Design the body of a motor's four-way power connector. It joins an existing cable plug outside to spring forks inside the cover. The datum is the centre of its seat on the cover, z outward.

- Pins: four, 1 mm in diameter, from z = -14.6 to 6.1, at y = 0.3 and 3.7 mm pitch. The forks grip them at z = -13.4.
- Plug: its nose needs an opening from x = -7 to 7 and y = -1.1 to 1.7, with a step up to y = 5 between x = -3.1 and 3.8. Its two M2 screws stand at (-6, -3.6) and (6, 3.9), with their threads starting at z = 7.1. Its two keys need notches in the opening's rim, 1 mm square and 1.5 mm deep, centred at (-7.1, 1.6) and (7.1, 1.6). Its latch needs a ridge 6 x 0.9 mm, centred at (0.4, -5.1), from z = 1.2 to 2.2.
- Cover: recess 17.2 x 12.6 mm; round-ended window 14.3 x 3.2 mm, centred at y = 0.3. A gasket lies under the seat.
- Two 1.7 mm tapping screws with 3.2 mm heads at (6.2, -4.1) and (-6.2, 4.5).
- 200 V, 7.7 A peak; 1500 V test.
- 60,000 a year.

Pins that must meet both a plug and hidden forks need one rigid body. I mould it in glass-filled PBT, flame-rated V0, round the four pins and two threaded brass inserts. The resin locks into a waist on each pin, and no separate press fit can leak.

A flange 16.8 x 12.2 x 1.2 mm fits the recess with 0.2 mm a side and presses the gasket. Above it a tower rises to z = 7.1. It is stepped back at two opposite corners for the screw heads and full at the other two, where it holds the inserts, 3 mm in diameter and 4 mm long.

The mouth follows the plug's uneven nose, so the plug enters only one way round. It leaves 4.9 mm of each pin free for the plug.

Below the seat a round-ended tail, 14 x 2.9 mm, supports the pins for 10.5 mm. Only the last 4.1 mm is bare, which keeps the tips in line for the forks and insulates them through the cover's wall.

The part in CadQuery (millimetres):

```python
"""Power socket. Stands on z = 0; its uneven mouth keys the plug."""

import cadquery as cq

MOULD_DRAFT = 0.6
SOCKET_W, SOCKET_L, SOCKET_T, SOCKET_H = 16.8, 12.2, 1.2, 7.1
TOWER = [(-8.2, -5.8), (-3.8, -5.8), (-3.8, -2.1), (8.2, -2.1), (8.2, 6), (-4.1, 6), (-4.1, 2.7), (-8.2, 2.7)]
MOUTH = [(-7, -1.1), (7, -1.1), (7, 1.7), (3.8, 1.7), (3.8, 5), (-3.1, 5), (-3.1, 1.7), (-7, 1.7)]
INSERTS, INSERT_D, INSERT_L = ((-6, -3.6), (6, 3.9)), 3, 4
SOCKET_SCREWS = ((6.2, -4.1), (-6.2, 4.5))
SOCKET_SCREW_D = 1.7
KEYS = ((-7.1, 1.6), (7.1, 1.6))
KEY_NOTCH = 1
KEY_NOTCH_DEPTH = 1.5
WAYS, WAY_PITCH, WAY_Y, PIN_D, CONTACT_DROP = 4, 3.7, 0.3, 1, 14.6
TAIL_W = 14
TAIL_L = 2.9
TAIL_H = 10.5


def level(z):
    return cq.Workplane("XY", origin=(0, 0, z))


CONTACTS = [((k - (WAYS - 1) / 2) * WAY_PITCH, WAY_Y) for k in range(WAYS)]


def rounded_outline(corners, radius):
    """Sketch through (x, y) points, with every corner rounded."""
    return cq.Sketch().polygon([*corners, corners[0]]).vertices().fillet(radius)


def rounded_box(width, height, radius):
    return cq.Sketch().rect(width, height).vertices().fillet(radius)


def make_power_contact():
    """A pin at both ends; the socket's resin keys into its waist."""
    pin, waist = PIN_D / 2, PIN_D / 2 - 0.1
    return (
        cq.Workplane("XZ")
        .polyline([(0, SOCKET_H - 1), (0.2, SOCKET_H - 1), (pin, SOCKET_H - 1.5), (pin, 0), (waist, -0.3), (waist, -1.2), (pin, -1.5),
                   (pin, 0.3 - CONTACT_DROP), (0.3, -CONTACT_DROP), (0, -CONTACT_DROP)])
        .close()
        .revolve(360, (0, 0), (0, 1))
    )


base = level(0).placeSketch(rounded_box(SOCKET_W, SOCKET_L, 0.8)).extrude(SOCKET_T, taper=1)
tower = level(SOCKET_T).placeSketch(rounded_outline(TOWER, 0.5)).extrude(SOCKET_H - SOCKET_T, taper=MOULD_DRAFT)
# the plug's latch ridge
ridge = level(SOCKET_T).center(0.4, -SOCKET_L / 2 + 1).rect(6, 0.9).extrude(1, taper=2)
tail = level(0).center(0, WAY_Y).slot2D(TAIL_W, TAIL_L).extrude(-TAIL_H, taper=MOULD_DRAFT)

mouth = level(SOCKET_H).placeSketch(rounded_outline(MOUTH, 0.4)).extrude(SOCKET_T - SOCKET_H, taper=MOULD_DRAFT)
key = level(SOCKET_H).placeSketch(rounded_box(KEY_NOTCH, KEY_NOTCH, 0.2)).extrude(-KEY_NOTCH_DEPTH, taper=1)
inserts = level(SOCKET_H).pushPoints(INSERTS).circle(INSERT_D / 2).extrude(-INSERT_L)
screws = level(0).pushPoints(SOCKET_SCREWS).circle((SOCKET_SCREW_D + 0.2) / 2).extrude(SOCKET_T)
contact = make_power_contact()

socket = base.union(tower).union(ridge).union(tail).cut(mouth)
for x, y in KEYS:
    socket = socket.cut(key.translate((x, y, 0)))
socket = socket.cut(inserts)
for x, y in CONTACTS:
    socket = socket.cut(contact.translate((x, y, 0)))
socket = socket.cut(screws)

result = socket
```
